Two cross shafts work the lift of a 600 kg shelf robot, and one design should serve for both. Distances are from the shaft's middle.

- Ball bearings 6205 (25 mm bore, 15 mm wide) from 92 to 107 mm on each side, in housings with outer lips.
- A crank on each side from 46 to 66 mm, bore 30 mm, for keys 8 × 7 × 20. The right-hand one has two opposite keyways, the left-hand one has one.
- On the rear shaft only, a toothed sector from 6 to 31 mm on the right, bore 35 mm, with two opposite keys 10 × 8 × 25.

The sector brings in 280 Nm and the right crank takes 230 Nm of it, with 170 Nm of bending at that crank's inner face. The shaft swings 84° and back for each lift. Cranks and sector must not creep sideways. 4,000 a year.

Torque and bending together set the steel. At the right crank, 230 Nm on a 30 mm shaft gives 43 MPa in shear, and 170 Nm of bending adds 64 MPa, before the key seats cut into it. Both come on at every lift. I take 42CrMo4.

The shaft steps down from the middle: 35 mm for the sector, 30 for the cranks, 25 for the bearings, 214 mm overall. Each crank stops against a shoulder and each bearing against the next, so the two housings hold the shaft endways. Circlip grooves outside the cranks and on both sides of the sector keep them in place.

Five round-ended key seats are milled, two opposite pairs and a single one. With one key the right crank would press on its flank with 256 MPa; two bring that to about 170, as they never share it evenly. The front shaft carries an unused sector seat, which costs less than keeping a second part. It is turned from both ends and the bearing journals are ground.

CAD program (CadQuery, mm):

```python
"""Lift shaft."""

import cadquery as cq

SIDES = (1, -1)
CRANK_X = 46
CRANK_T = 20
SHAFT_D = 30
SECTOR_BORE = 35
JOURNAL_D = 25
BEARING_W = 15
BLOCK_X = 92
CIRCLIPS = {16: (15.2, 1, 2.2), 30: (28.6, 1.5, 3.5), 35: (33, 1.5, 3.9)}  # DIN 471: groove, thickness, width
KEYS = {30: (8, 7, 4), 35: (10, 8, 5)}  # DIN 6885: width, height, depth in the shaft
SECTOR_X = 6
SECTOR_T = 25


def turned(profile):
    return cq.Workplane("XZ").polyline(profile).close().revolve(360, (0, 0), (0, 1))


def groove(d, z):
    """The corners of a circlip groove that starts at z."""
    root, t, _ = CIRCLIPS[d]
    return [(d / 2, z), (root / 2, z), (root / 2, z + t + 0.1), (d / 2, z + t + 0.1)]


def key_seat(d, z, length):
    """A key seat with round ends."""
    width, height, depth = KEYS[d]
    plane = cq.Plane(origin=(d / 2 - depth, 0, z), xDir=(0, 0, 1), normal=(1, 0, 0))
    return cq.Workplane(plane).slot2D(length, width).extrude(height)


SHAFT_END = BLOCK_X + BEARING_W
SHAFT_KEYS = [(SHAFT_D, s * (CRANK_X + CRANK_T / 2), CRANK_T) for s in SIDES] + [(SECTOR_BORE, SECTOR_X + SECTOR_T / 2, SECTOR_T)]  # shaft, place, length
OPPOSITE_KEYS = SHAFT_KEYS[::2]  # the right crank (230 Nm) and the sector (280 Nm) have two keys each
SEAT_R, SECTOR_SEAT_R = (SHAFT_D - 0.02) / 2, (SECTOR_BORE - 0.02) / 2
SHAFT_HALF = [(SECTOR_SEAT_R, CRANK_X - 0.5), (SECTOR_SEAT_R - 0.5, CRANK_X), (SEAT_R, CRANK_X), *[(min(r, SEAT_R), z) for r, z in groove(SHAFT_D, CRANK_X + CRANK_T)], (SEAT_R, BLOCK_X - 0.5),
              (SEAT_R - 0.5, BLOCK_X), (JOURNAL_D / 2 + 0.005, BLOCK_X), (JOURNAL_D / 2 + 0.005, SHAFT_END - 1), (JOURNAL_D / 2 - 1, SHAFT_END), (0, SHAFT_END)]  # journals k5
SECTOR_GROOVES = (SECTOR_X - 1.6, SECTOR_X + SECTOR_T)
LIFT_SHAFT = [(r, -z) for r, z in reversed(SHAFT_HALF)] + [(min(r, SECTOR_SEAT_R), z) for start in SECTOR_GROOVES for r, z in groove(SECTOR_BORE, start)] + SHAFT_HALF

part = turned(LIFT_SHAFT)
for keys, turn in ((SHAFT_KEYS, 0), (OPPOSITE_KEYS, 180)):
    for d, z, length in keys:
        part = part.cut(key_seat(d, z, length + KEYS[d][0]).rotate((0, 0, 0), (0, 0, 1), turn))

result = part
```
